Inside an aileron, five thin ribs must stand at exact places while the glue sets, because four of them run beside fixed hinges with only 0.3 mm to spare. I want one light part that spaces them.

The aileron is 358 mm long. From its middle, the ribs' centres lie at −178, −53.9, −2.5, 53.9 and 178 mm. The ribs are 2 mm thick and can be cut to suit. The part sits on the lower skin, 34 mm behind the hinge axis, where about 35 mm of height is free.

In flight it carries next to nothing, since the skin and ribs take the loads. It stays in the aileron for good. Each aircraft has two ailerons, which makes ten parts a year.

A notched strip does this without a jig. The laser sets all five places in one cut, so they don't depend on anyone's measuring. I use 1.5 mm birch plywood: it is light, it glues to skin and ribs, and it has no load to carry. It is varnished except along its lower edge and where the ribs sit, since the glue needs bare wood there.

The strip is 358 mm long, the aileron's full length, so its ends also show where the skin must sit. It is 12 mm high. Notches 6 mm deep take the upper half, and each rib gives up the same amount from below, so both rest on the lower skin.

The notches are 2.2 mm wide for 2 mm ribs. That lets a rib shift by 0.1 mm either way, a third of the hinges' clearance. The two outer ribs stand at the very ends, so their notches are open steps. A step stops its rib only toward the hinge, not outward, so these two must be set flush with the strip's ends while the glue is wet.

The part in CadQuery (millimetres):

```python
"""Aileron comb."""

import cadquery as cq

RIB_T = 2
SLOT_PLAY = 0.2
AILERON = (1050, 1408)
HINGE_W = 5
HINGE_PLAY = 0.3
INNER_HINGE = 0.14  # of the surface's length, from its middle
HORN_T = 3
COMB_T = 1.5
COMB_H = 12


def hinges_of(surface):
    length = surface[1] - surface[0]
    outer = length / 2 - RIB_T - HINGE_PLAY - HINGE_W / 2
    return [-outer, -INNER_HINGE * length, INNER_HINGE * length, outer]


def surface_ribs_of(surface):
    """Each rib's first face, from the surface's middle."""
    clear = HINGE_W / 2 + HINGE_PLAY
    return [x + clear if x > 0 else x - clear - RIB_T for x in hinges_of(surface)] + [-HORN_T / 2 - RIB_T]


surface = AILERON

slots = (
    cq.Workplane("XY")
    .pushPoints([(x + RIB_T / 2, COMB_H) for x in surface_ribs_of(surface)])
    .rect(RIB_T + SLOT_PLAY, COMB_H)
    .extrude(COMB_T)
)

strip = (
    cq.Workplane("XY")
    .box(surface[1] - surface[0], COMB_H, COMB_T, centered=(True, False, False))
    .cut(slots)
)

result = strip
```
